The back of a twin valve block in a pipette controller needs a lid that also forms the air passage between the two valves. The block's flat back is 15 mm wide with round ends, 36.5 mm long, and the valve axes are 21.47 mm apart. It has four 1.35 mm pilot holes, 5.4 mm to each side of the centreline, at 4.6 and 16.9 mm from the lower axis toward the upper. A soft loop gasket, 1 mm thick, lies on this face: 10 mm across round each valve and 6.2 mm across between them. It should be squeezed to 0.75 mm. The lower valve's stem stands out of the face by 0.3 mm at full stroke. Air pressure reaches 50 kPa above or 30 kPa below the air outside. Make 10,000 a year.

The gasket's squeeze should not depend on how hard someone turns a screw. So the cover has a recess exactly 0.75 mm deep for the gasket, and outside it the cover lands hard on the block.

The recess is 10.5 mm across at each valve and 6.7 mm at the neck, 0.25 mm wider than the gasket all round. Its depth also leaves 0.45 mm behind the lower stem at full stroke.

The plate is 2.5 mm thick, so 1.75 mm remains behind the recess. Its outline follows the block's. Four 1.9 mm holes clear 1.7 mm thread-forming screws and keep about 0.9 mm of flat land between themselves and the recess. Injection-moulded acetal gives a flat, stiff face, and the simple plate with slightly drafted sides opens in a plain two-part mould.

The part in build123d (millimetres):

```python
"""Valve cover."""

import math
from build123d import *

TILT = 10
TRIGGER_PITCH = 21.8
BLOCK_W = 15
COVER_T = 2.5
GASKET_GAP = 0.75
COVER_SCREW = (5.4, 4.6)
VALVE_PITCH = TRIGGER_PITCH * math.cos(math.radians(TILT))
SMALL_CLEAR = 1.9
COVER_SCREWS = [(side * COVER_SCREW[0], y) for side in (-1, 1) for y in (COVER_SCREW[1], VALVE_PITCH - COVER_SCREW[1])]


def plate(outline, z0, z1, taper=0):
    """The outline from z0 to z1, narrowing toward z1."""
    with BuildPart() as part:
        with BuildSketch(Plane.XY.offset(z0)):
            add(outline)
        extrude(amount=abs(z1 - z0), dir=(0, 0, math.copysign(1, z1 - z0)), taper=taper)
    return part.part


def block_outline():
    with BuildSketch() as outline:
        with Locations((0, VALVE_PITCH / 2)):
            SlotCenterToCenter(VALVE_PITCH, BLOCK_W, rotation=90)
    return outline.sketch


def dumbbell(end_d, waist):
    with BuildSketch() as outline:
        with Locations((0, 0), (0, VALVE_PITCH)):
            Circle(end_d / 2)
        Rectangle(waist, VALVE_PITCH, align=(Align.CENTER, Align.MIN))
        fillet(outline.vertices().filter_by(lambda corner: abs(abs(corner.X) - waist / 2) < 0.01), 1)
    return outline.sketch


with BuildPart() as cover:
    add(plate(block_outline(), 0, -COVER_T, 1))
    add(plate(dumbbell(10.5, 6.7), 0, -GASKET_GAP), mode=Mode.SUBTRACT)
    with Locations(*COVER_SCREWS):
        Hole(SMALL_CLEAR / 2)

result = cover.part
```
